Behind each of a robot's two sprung bumpers, one piece ties the skins to the guides. x runs from the robot's middle, z from the floor.

- Outside: a flat 2 mm steel panel lies on it, with 6.6 mm holes at x = ±190, z = 131. Two 2 mm corner skins, flat from x = 250 to 303, join it for good. Nothing may stand out under the panel.
- Inside: 16 mm guide shafts, tapped M6, at x = ±110, z = 105. Tubular 16 mm spring rods, bore 7 mm, at x = ±110, z = 165.
- Fixed stops meet it at x = ±110, z = 65 and at x = ±175, z = 145.
- Load: a 300 N push at one corner, x = 363, with the bumper against its stops.
- Room: z from 32 to 186, x within ±303, 10 mm deep.
- 240 a year.

All interfaces lie in one plane, so a flat laser-cut plate joins them. A strip 600 by 44 mm reaches 50 mm behind each corner skin for the weld. Two upright arms, 30 mm wide and 125 mm high, cover shafts, rods and lower stops.

The corner push sets the thickness. Beyond the stop at x = 175 the strip is a cantilever. At the panel's screw hole the moment is 300 N × 173 mm = 52 N m, and the section of 38 x 6 mm has 228 mm³. That gives 228 MPa, almost the yield point of S235, so I choose 6 mm S355.

Four holes are countersunk from outside for M6 screws into shafts and through rods, so the panel lies flat over them. Two M6 threads at x = ±190 hold the panel, which can be changed alone after a knock. The beam is powder coated after welding.

The model, in CadQuery:

```python
"""Bumper beam. Ties the panel and both corners together; z = 0 is its inner face, and its y is the height."""

import cadquery as cq

CLEAR = {3: 3.4, 4: 4.5, 5: 5.5, 6: 6.6, 8: 9, 10: 11}  # ISO 273 medium
BUMPER_SCREW_X, BUMPER_SCREW_Z = 190, 131
END_PLATE_Z0 = 52
BEAM_T, BEAM_HALF, BEAM_H, BEAM_ARM = 6, 300, 44, 30
BUMPER_ROD_X = 110
BUMPER_ROD_Z = 165
BUMPER_SHAFT_Z = 105
BUMPER_RODS, BUMPER_SHAFTS = ([(x, z) for x in (-BUMPER_ROD_X, BUMPER_ROD_X)] for z in (BUMPER_ROD_Z, BUMPER_SHAFT_Z))
SUNK_HEAD = 13.44  # ISO 10642 M6
SIDES = (-1, 1)


def pad(spots, w, h, height, r):
    """Rectangles w x h about the spots, with corner radius r."""
    return cq.Workplane("XY").pushPoints(spots).rect(w, h).extrude(height).edges("|Z").fillet(r)


low, high = END_PLATE_Z0 + 3, BUMPER_ROD_Z + 15
beam = (
    pad([(0, BUMPER_SCREW_Z)], 2 * BEAM_HALF, BEAM_H, BEAM_T, 3)
    .union(pad([(s * BUMPER_ROD_X, (low + high) / 2) for s in SIDES], BEAM_ARM, high - low, BEAM_T, 5))
    .faces(">Z")
    .workplane(origin=(0, 0, BEAM_T))
    .pushPoints([(s * BUMPER_SCREW_X, BUMPER_SCREW_Z) for s in SIDES])
    .hole(6)
    .faces(">Z")
    .workplane(origin=(0, 0, BEAM_T))
    .pushPoints(BUMPER_RODS + BUMPER_SHAFTS)
    .cskHole(CLEAR[6], SUNK_HEAD, 90)
)

result = beam
```
